- The fixed part of a quadcopter's outrunner motor: it carries stator and bearings, and bolts to the arm.
- Heights are from the arm plate's top face, on the motor axis.
- Plate: M3 screws from below at 0°, 90° and 270°, radius 8 to 9.5 mm, reaching 4 mm above the plate. Two of the four arms are mirrored: there the screws are at 0°, 90° and 180°. A 7 mm hole on the axis clears the shaft's screw.
- A plastic guard, 1 mm thick, lies on the plate outside a 21.6 mm window. Its three pips, in line with the screws at radius 12.2 mm, must be pressed down to 1.3 mm. Airways 9 mm wide are cut through it down to the plate, outward at 45°, 135° and 315°.
- Stator: bore 11, outside 23, underside at 6.5 mm; its coils hang 1.5 mm lower.
- Two bearings, 4 x 9 x 4 mm: lower faces at 1.6 and 8.8 mm.
- The spinning bell, 28 mm across, starts at 6.5 mm.
- Three leads leave at 225° in a sleeve 7.6 x 3.3 mm.
- 18 N of lift, 0.25 N m, up to 20,000 rpm; the stator heats up. Dusty air.
- 1,200 a year.

Bearing alignment rules this part. I turn it from 6061 bar with both seats bored in one chucking, at 8.993 mm for a press fit. Between them stays a web 3.2 mm thick with a 7.8 mm bore. The lower bearing pushes up against it, so the 18 N of lift doesn't rest on the press fit.

The column is 10.96 mm across, which leaves a glue gap in the stator and about 1 mm of wall round the bearings. A shoulder sets the stator's height.

Underneath, a 21 mm boss stands 1.3 mm proud and seats metal to metal on the plate. It takes the screws' clamp and leads heat away, while the rim above it presses the guard's pips. Boss and floor together are 4.5 mm thick, so a screw that reaches 4 mm stays short of the coils.

Milling adds a notch for the leads, three curved air inlets at the other diagonals, and four M3 threads on a 16 mm circle, three of them used. The rim ends 0.3 mm below the bell.

CAD program (build123d, mm):

```python
"""Motor base. z = 0 is the underside of its rim, 1.3 mm above the plate's top face."""

from build123d import *

PRINT_PLAY = 0.3  # gap between the printed guard's skin and the rim
MOTOR_PCD = 16
GUARD_SKIN = 1
BASE_D = 27.8
BASE_FOOT_D = 27.4
BASE_FOOT_H = 2
BASE_H = 4.9
BOSS_D, BOSS_H = 21, GUARD_SKIN + PRINT_PLAY  # stands on the plate, which takes the screws' clamp and the stator's heat
BASE_FLOOR, TROUGH_D, SHOULDER_D = 3.2, 25.4, 12.6
COLUMN_D, COLUMN_TOP, WEB_BORE = 11, 11.5, 7.8
BEARING_D = 9
BEARING_W = 4
BEARING_SEAT = BEARING_D - 0.007  # M7
LOWER_BEARING_Z, UPPER_BEARING_Z = 0.3, COLUMN_TOP - BEARING_W
LEAD_ANGLE = 225
INLET_R, INLET_W, INLET_ARC = 10.2, 3.6, 30
INLET_ANGLES = [LEAD_ANGLE + turn for turn in (90, 180, 270)]
SLEEVE_W = 7.6
SLEEVE_TOP = 3.9
SLEEVE_TO = 18.5
NOTCH_FROM = 8.5
STATOR_Z = 5.2
EDGE = 0.3  # lead-in chamfers
GLUE_GAP = 0.04
BOTTOM = (Align.CENTER, Align.CENTER, Align.MIN)


def outline(corners):
    """A polygon through corners (x, y, radius), each rounded by its radius."""
    area = sum(a[0] * b[1] - b[0] * a[1] for a, b in zip(corners, corners[1:] + corners[:1]))
    with BuildSketch() as sketch:
        Polygon(*[c[:2] for c in (corners if area > 0 else corners[::-1])], align=None)
        for x, y, radius in corners:
            if radius:
                fillet(sketch.vertices().sort_by_distance((x, y, 0))[0], radius)
    return sketch.sketch


def turned(points):
    """The half section through points (radius, z), ready to revolve about Z."""
    return Plane.XZ * outline([(*p, 0)[:3] for p in points])


def inlet():
    with BuildSketch() as slot:
        with BuildLine(mode=Mode.PRIVATE) as path:
            CenterArc((0, 0), INLET_R, -INLET_ARC / 2, INLET_ARC)
        SlotArc(path.line.edge(), INLET_W)
    return slot.sketch


def lead_notch():
    return outline([(NOTCH_FROM, -SLEEVE_W / 2, 1.7), (SLEEVE_TO, -SLEEVE_W / 2, 1.7), (SLEEVE_TO, SLEEVE_W / 2, 1.7), (NOTCH_FROM, SLEEVE_W / 2, 1.7)])


seat, web, column = BEARING_SEAT / 2, WEB_BORE / 2, (COLUMN_D - GLUE_GAP) / 2
web_from, foot = LOWER_BEARING_Z + BEARING_W, Plane.XY.offset(-BOSS_H)
with BuildPart() as base:
    revolve(turned([
        (seat + EDGE, -BOSS_H), (BOSS_D / 2, -BOSS_H), (BOSS_D / 2, 0),
        (BASE_FOOT_D / 2, 0), (BASE_FOOT_D / 2, BASE_FOOT_H), (BASE_D / 2, BASE_FOOT_H), (BASE_D / 2, BASE_H - EDGE), (BASE_D / 2 - EDGE, BASE_H),
        (TROUGH_D / 2, BASE_H), (TROUGH_D / 2, BASE_FLOOR), (SHOULDER_D / 2, BASE_FLOOR), (SHOULDER_D / 2, STATOR_Z),
        (column, STATOR_Z), (column, COLUMN_TOP - EDGE), (column - EDGE, COLUMN_TOP), (seat + EDGE, COLUMN_TOP), (seat, COLUMN_TOP - EDGE),
        (seat, UPPER_BEARING_Z), (web, UPPER_BEARING_Z), (web, web_from), (seat, web_from), (seat, EDGE - BOSS_H)]), Axis.Z)
    with BuildSketch(foot):
        for angle in INLET_ANGLES:
            add(inlet(), rotation=angle)
    extrude(amount=BOSS_H + BASE_FLOOR, mode=Mode.SUBTRACT)
    with BuildSketch(foot):
        add(lead_notch(), rotation=LEAD_ANGLE)
    extrude(amount=BOSS_H + SLEEVE_TOP, mode=Mode.SUBTRACT)
    with Locations(foot), PolarLocations(MOTOR_PCD / 2, 4):
        Cylinder(1.5, BOSS_H + BASE_FLOOR, align=BOTTOM, mode=Mode.SUBTRACT)  # M3

result = base.part
```
